- Stands across a converter's case and steers the fan's air into a heat sink, while some still passes along the board.
- Datum: the corner where the sink's mounting face meets the board, at the sink's front end. Sizes run toward the fins and up from the board.
- Sink: spine from 0 to 6, fins from 6 to 32, 49.5 high. M3 threads in the end of the spine, 3 across, 27 and 43 up.
- Case: side flanges at -32 and +90, lid 57.4 up.
- Leads pass at about -28 across, near the case's wall.
- From 20 up, a transformer stands 6 mm in front of the sink's end.
- Air: 4.4 l/s, up to 55 °C. Live parts at 390 V are near.
- 10,000 a year.

Live parts are close, so the baffle is plastic: PC V0 sheet, cut with a steel-rule die. At 1.5 mm, with screw heads 2.4 high, it takes 3.9 of the 6 mm before the transformer.

It spans from -22 to 88 across and from 20 to 56 up, and so closes the upper part of the case to within 1.4 mm of the lid. The 20 mm left open below lets air sweep the board and the lowest fins. At the -22 end a gap of 10 mm remains for the leads.

A window of 24 × 25.5 lies in front of the fins, from 8 to 32 across and up to the sink's top, so part of the air that is held back elsewhere goes through them. Most still passes below: the window opens 612 mm², the space under the baffle 122 × 20 = 2440 mm², of some 3650 mm² in all with the gaps at the ends and the lid. By area, about a sixth of the air takes the window and a seventh the fins below it, so the sink gets a third at best, as its fins also resist the flow. That misses the brief, which wants the air steered into the sink and only some of it left along the board.

The plate's lower edge must come down from 20 to 6, and the window's with it from 24 to 10. The window then opens 24 × 39.5 = 948 mm² of some 2450 mm² in all. With the 156 mm² of fins below the plate, the sink faces 45% of the opening, and 576 mm², or 24%, still lets air along the rest of the board. The transformer's foot, 4 high, stays clear; the board must carry nothing taller under the edge.

Two 3.2 mm holes take the screws into the spine. Between these and the window 3.4 mm of sheet remains, enough for the die to cut cleanly. The outer corners have a 2 mm radius.

CAD program (FreeCAD, mm):

```python
"""Baffle. Closes the upper part of the case, so that the air goes through the sink's fins and along the board.

Drawn flat, from the brief's datum: x runs across toward the fins, y up from the board, z from the sink's end toward the transformer.
"""

import FreeCAD as App
import Part
from FreeCAD import Vector

SINK_H = 49.5
SPINE = 6
FIN_L = 26
BAFFLE, BAFFLE_T, BAFFLE_SCREWS = ((-22, 88), (20, 56)), 1.5, [(SPINE / 2, z) for z in (27, 43)]  # on the sink's front end

(x0, x1), (y0, y1) = BAFFLE

plate = Part.makeBox(x1 - x0, y1 - y0, BAFFLE_T, Vector(x0, y0, 0))
plate = plate.makeFillet(2, [e for e in plate.Edges if e.BoundBox.ZLength > BAFFLE_T / 2])
window = Part.makeBox(FIN_L - 2, SINK_H - (y0 + 4), BAFFLE_T, Vector(SPINE + 2, y0 + 4, 0))
screws = [Part.makeCylinder(3.2 / 2, BAFFLE_T, Vector(x, y, 0)) for x, y in BAFFLE_SCREWS]

result = plate.cut([window] + screws)
Part.show(result)
```
